- Closes the top of a pocket quadcopter, 130 × 65 mm in plan with 15 mm corners. Datum: body centre, z up from the belly, nose toward −y.
- Meets the lower body at z = 15.6 for |x| < 18, and a frame at z = 18 round the corners.
- Stowed blades reach z = 20.5 between y = −36 and 41 and swing out sideways.
- Lower body: 1.9 mm holes ending at z = 16.7, at (±16.4, −58.4) and (±15.5, 56). Screws of 1.7 × 7 mm come up from z = 14.4.
- Circuit board, its tail over the battery, top at z = 16.4: O-rings of 1 mm cord at (±9, 49) on 1.4 mm pegs, to be squeezed to 0.75 mm; a 6 mm foam pad, 9 × 7 mm, on the barometer at (0, 7); a GPS unit, 15 × 15 mm, at (0, 32.5), up to z = 22.4.
- Light guide at (0, 16): 2.4 mm stem, 1 mm tip.
- Tail: Micro-USB socket at x = −4.8, 5 × 3 mm button at x = 6.5, z = 17.3.
- Stowed height at most 27 mm. 50,000 a year.

The GPS unit sets the height: 22.4 mm, 0.5 mm of air and a 1.1 mm wall put the top at z = 24. The cover is one PC-ABS moulding that draws straight off its core.

Only the middle band, 36 mm wide, reaches down to z = 15.6. The skirts end at z = 18, and over the stowed blades they rise to z = 21, which clears them by 0.5 mm. A fine V-groove marks each side of the band.

Four posts come down to the lower body's holes. The screws enter from below, so none shows on top, and each holds over 4.7 mm of post. Two more posts stop at z = 17.15 and press the O-rings, which hold the board's tail without screws.

Three ribs, 1 mm high, carry the foam pad and squeeze it by 0.5 mm. A collar seats the light guide behind a 1.1 mm hole. The socket's and button's notches are open at the bottom edge, so they need no slide.

The part in build123d (millimetres):

```python
"""Top cover."""

import functools
from math import radians, tan
from build123d import *

LENGTH, WIDTH, HEIGHT = 130, 65, 24
CORNER_R = 15
TOP_R = 5
WALL = 1.1
SKIN_DRAFT, DRAFT = 1, 0.6
SEAM_Z, COVER_Z, SLOT_Z = 15.6, 18, 21
CEILING_Z = HEIGHT - WALL
BAND = 36
GROOVE_DEPTH = 0.35
SLOT_FRONT_Y, SLOT_REAR_Y, SLOT_SLOPE = -42.5, 44.6, 2.6
DECK_Z = SEAM_Z + 1.1
LIGHT_Y, LIGHT_D = 16, 1.0
BODY_PILOT = 1.35
BODY_BOSS = 3.6
SMALL_CLEAR = 1.6
COVER_SCREWS = [(side * x, y) for x, y in ((16.4, -58.4), (15.5, 56)) for side in (1, -1)]
FLIGHT_PEGS = [(9, 49), (-9, 49)]  # no screw points at the battery: the cover presses the board on these through two O-rings
BOARD_RING_ROOM = 0.75
RUN_FIT = 0.2
BOARD_T = 0.8
FLIGHT_Z = SEAM_Z
FLIGHT_TOP = FLIGHT_Z + BOARD_T
USB_X, USB_W, USB_H = -4.8, 8.4, 3.1  # Micro-USB B
BUTTON_X = 6.5
BUTTON_W = 5
BUTTON_Z = 17.3
BUTTON_H = 3
BARO_AT, BARO_PAD, BARO_RIB_Z = (0, 7), (9, 7, 6), CEILING_Z - 1  # the pad sticks to the cover, so that its bare, open face lies on the sensor's port
CUT = Mode.SUBTRACT


def plan(points, radius=0):
    """A polygon as a sketch, with its corners rounded if a radius is given."""
    area = sum(a[0] * b[1] - a[1] * b[0] for a, b in zip(points, [*points[1:], points[0]]))
    with BuildSketch() as sketch:
        Polygon(*(points if area > 0 else points[::-1]), align=None)
        if radius:
            fillet(sketch.vertices(), radius)
    return sketch.sketch


def oblong(x0, x1, y0, y1, radius=0):
    return plan([(x0, y0), (x1, y0), (x1, y1), (x0, y1)], radius)


def pad(sketch, z0, z1, draft=0, mode=Mode.ADD):
    """Extrudes a sketch from z0 to z1; it narrows on the way by the draft."""
    with BuildPart() as prism:
        extrude([f if f.normal_at().Z > 0 else -f for f in sketch.faces()], amount=abs(z1 - z0), taper=draft)
        if prism.part.center().Z * (z1 - z0) < 0:
            mirror(about=Plane.XY, mode=Mode.REPLACE)
    return add(prism.part.moved(Location((0, 0, z0))), mode=mode)


def turned(profile, at=(0, 0), mode=Mode.ADD):
    """Revolves a profile of (radius, z) about an upright axis."""
    place = Plane(origin=(*at, 0), x_dir=(1, 0, 0), z_dir=(0, -1, 0))
    return revolve(plan(profile).moved(place.location), Axis((*at, 0), (0, 0, 1)), mode=mode)


def peg(at, d, z0, z1, draft=0, lead=0, mode=Mode.ADD):
    """A round boss, d across at z0, with a chamfer of lead at its end."""
    way, end = (1 if z1 > z0 else -1), d / 2 - abs(z1 - z0) * tan(radians(draft))
    tip = [(end, z1 - way * lead), (end - lead, z1)] if lead else [(end, z1)]
    return turned([(0, z0), (d / 2, z0), *tip, (0, z1)], at, mode)


def bore(at, d, z0, z1, draft=0, lead=0, mode=CUT):
    """A hole from its mouth at z0, with a lead-in chamfer there."""
    way, end = (1 if z1 > z0 else -1), d / 2 - abs(z1 - z0) * tan(radians(draft))
    mouth = [(d / 2 + lead, z0), (d / 2, z0 + way * lead)] if lead else [(d / 2, z0)]
    return turned([(0, z0), *mouth, (end, z1), (0, z1)], at, mode)


def along_x(sketch, x0, x1, mode=Mode.ADD):
    """Extrudes a sketch of (y, z) from x0 to x1."""
    return extrude(sketch.moved(Plane.YZ.offset(min(x0, x1)).location), amount=abs(x1 - x0), dir=(1, 0, 0), mode=mode)


def along_y(sketch, y0, y1, mode=Mode.ADD):
    """Extrudes a sketch of (x, z) from y0 to y1."""
    return extrude(sketch.moved(Plane.XZ.offset(-min(y0, y1)).location), amount=abs(y1 - y0), dir=(0, 1, 0), mode=mode)


def body_plan(inset=0):
    return oblong(inset - WIDTH / 2, WIDTH / 2 - inset, inset - LENGTH / 2, LENGTH / 2 - inset, CORNER_R - inset)


@functools.cache
def upper_skin(inset=0):
    with BuildPart() as skin:
        pad(body_plan(inset), SEAM_Z, HEIGHT - inset, SKIN_DRAFT)
        fillet(skin.edges().group_by(Axis.Z)[-1], TOP_R - inset)
    return skin.part


LIGHT_STEM_D = 2.4


def cover_section(inset):
    """The cover's outer line from nose to tail, as (y, z)."""
    y, lean = LENGTH / 2 - inset, (HEIGHT - inset - SEAM_Z) * tan(radians(SKIN_DRAFT))
    with BuildSketch() as section:
        add(plan([(-y, SEAM_Z), (y, SEAM_Z), (y - lean, HEIGHT - inset), (lean - y, HEIGHT - inset)]))
        fillet(section.vertices().group_by(Axis.Y)[-1], TOP_R - inset)
    return section.sketch


def band_grooves():
    """The two V-grooves between the centre band and the side strips."""
    half = GROOVE_DEPTH + 0.2
    with BuildPart() as grooves:
        for x in (BAND / 2, -BAND / 2):
            pad(oblong(x - half, x + half, -LENGTH / 2 - 1, LENGTH / 2 + 1), SEAM_Z, HEIGHT + 1)
            loft([cover_section(GROOVE_DEPTH - abs(step)).moved(Plane.YZ.offset(x + step).location) for step in (-half, 0, half)], ruled=True, mode=CUT)
    return grooves.part


with BuildPart() as cover:
    add(upper_skin())
    add(upper_skin(WALL), mode=CUT)
    # only the band reaches down to the main seam; the skirts are cut up over the slots
    for side in (1, -1):
        pad(oblong(side * BAND / 2, side * WIDTH, -LENGTH, LENGTH), SEAM_Z, COVER_Z, mode=CUT)
    along_x(plan([(SLOT_FRONT_Y, COVER_Z), (SLOT_REAR_Y, COVER_Z), (SLOT_REAR_Y - SLOT_SLOPE, SLOT_Z), (SLOT_FRONT_Y + SLOT_SLOPE, SLOT_Z)]), -WIDTH, WIDTH, CUT)
    add(band_grooves(), mode=CUT)
    for at in COVER_SCREWS:
        peg(at, BODY_BOSS + 0.1, CEILING_Z, DECK_Z, DRAFT)
        bore(at, BODY_PILOT, DECK_Z, CEILING_Z, lead=0.25)
    for at in FLIGHT_PEGS:
        peg(at, BODY_BOSS + 0.1, CEILING_Z, FLIGHT_TOP + BOARD_RING_ROOM, DRAFT)
        bore(at, SMALL_CLEAR + 0.1, FLIGHT_TOP + BOARD_RING_ROOM, CEILING_Z, DRAFT)
    for dx in (-3, 0, 3):  # they carry the barometer's pad
        pad(oblong(BARO_AT[0] + dx - 0.45, BARO_AT[0] + dx + 0.45, BARO_AT[1] - BARO_PAD[1] / 2, BARO_AT[1] + BARO_PAD[1] / 2), CEILING_Z, BARO_RIB_Z)
    # hole and seat of the light guide
    peg((0, LIGHT_Y), LIGHT_STEM_D + 1.9, CEILING_Z, CEILING_Z - 1.5)
    bore((0, LIGHT_Y), LIGHT_STEM_D + 0.1, CEILING_Z - 1.5, CEILING_Z, lead=0.2)
    bore((0, LIGHT_Y), LIGHT_D + 0.1, CEILING_Z, HEIGHT)
    # notches in the tail for the Micro-USB socket and the button
    for x, w, top in ((USB_X, USB_W, FLIGHT_TOP + USB_H), (BUTTON_X, BUTTON_W + 2 * RUN_FIT, BUTTON_Z + BUTTON_H / 2 + RUN_FIT)):
        along_y(plan([(x - w / 2 - 0.05, SEAM_Z), (x + w / 2 + 0.05, SEAM_Z), (x + w / 2, top), (x - w / 2, top)]), LENGTH / 2 - 3, LENGTH / 2, CUT)

result = cover.part
```
